Four spring tongues at the end of a hollow shaft surround a 14 mm motor shaft. Your part squeezes them on it and lets go again when the motor is changed.

Over the tongues the shaft measures 16.98 mm, on a seat 10 mm long that ends at a rib. Whatever tightens the part must be reached by a hex key from the side. The key comes through a port square to the shaft, on a line 11.5 mm beside its axis and 5 mm from the rib. The room round the shaft is 36 mm in diameter, and all of it turns at 3,000 r/min. The joint must hold 2 N m at starts, also when an 11 mm motor shaft sits in a slit sleeve. We need 3,000 a year.

A ring with one slit and one cross screw needs only one key position, which suits the single port. An M4 screw at about 5 kN gives roughly 2 × 5,000 × 0.12 × 0.0055 = 6.6 N m on the 11 mm shaft, against 2 N m.

The ring is 10 mm wide to cover the seat, bored 17 mm and 32 mm outside. The screw lies at mid-width, 11.5 mm from the axis, in line with the port. Its head sits in a 7.5 mm counterbore, 5 mm from the slit's middle, and its corner swings at 17.5 mm radius, inside the 18 mm available. The far side of the slit is threaded.

The thinnest places are the 0.7 mm between bore and counterbore and the 0.8 mm between bore and screw hole at the slit. I accept them, because moving the screw outward would miss the port. C45 is turned, then held by its faces for the hole and the 1 mm slit.

The part in build123d (millimetres):

```python
"""Clamp collar."""

from build123d import *

EDGE = 0.3  # edge break and lead-in
CLEAR = {3: 3.4, 4: 4.5, 5: 5.5}
CLAMP_D = 17
SLIT = 1
COLLAR_D = 32
COLLAR_WIDTH = 10
COLLAR_SCREW = 4
COLLAR_SEAT = 5
PORT_X = 11.5


def C(size=EDGE):
    """A chamfer on a corner of a half section."""
    return chamfer, size


def half_section(*corners):
    """The half section of a turned piece, from its corners: diameter, z and perhaps C()."""
    with BuildSketch() as section:
        Polygon(*[(c[0] / 2, c[1]) for c in corners], align=None)
        for d, z, (operation, size) in sorted((c for c in corners if len(c) == 3), key=lambda c: c[2][1]):
            operation(section.vertices().sort_by_distance((d / 2, z, 0))[0], size)
    return Plane.XZ * section.face()


def sleeve_profile(bore, outside, length, edge=EDGE):
    return [(bore, 0, C(edge)), (outside, 0, C(edge)), (outside, length, C(edge)), (bore, length, C(edge))]


def collar_profile():
    return sleeve_profile(CLAMP_D, COLLAR_D, COLLAR_WIDTH)


COLLAR_SCREW_PLACE = Pos(PORT_X, -COLLAR_SEAT, COLLAR_WIDTH / 2) * Rot(90, 0, 0)
COLLAR_COUNTERBORE = 7.5

with BuildPart() as part:
    revolve(half_section(*collar_profile()), Axis.Z)
    Box(COLLAR_D, SLIT, COLLAR_WIDTH, align=(Align.MIN, Align.CENTER, Align.MIN), mode=Mode.SUBTRACT)
    with Locations(COLLAR_SCREW_PLACE):
        Cylinder(COLLAR_COUNTERBORE / 2, COLLAR_D, align=(Align.CENTER, Align.CENTER, Align.MIN), mode=Mode.SUBTRACT)
        Cylinder(CLEAR[COLLAR_SCREW] / 2, COLLAR_SEAT, align=(Align.CENTER, Align.CENTER, Align.MAX), mode=Mode.SUBTRACT)
        Cylinder(COLLAR_SCREW / 2, COLLAR_D, align=(Align.CENTER, Align.CENTER, Align.MAX), mode=Mode.SUBTRACT)

result = part.part
```
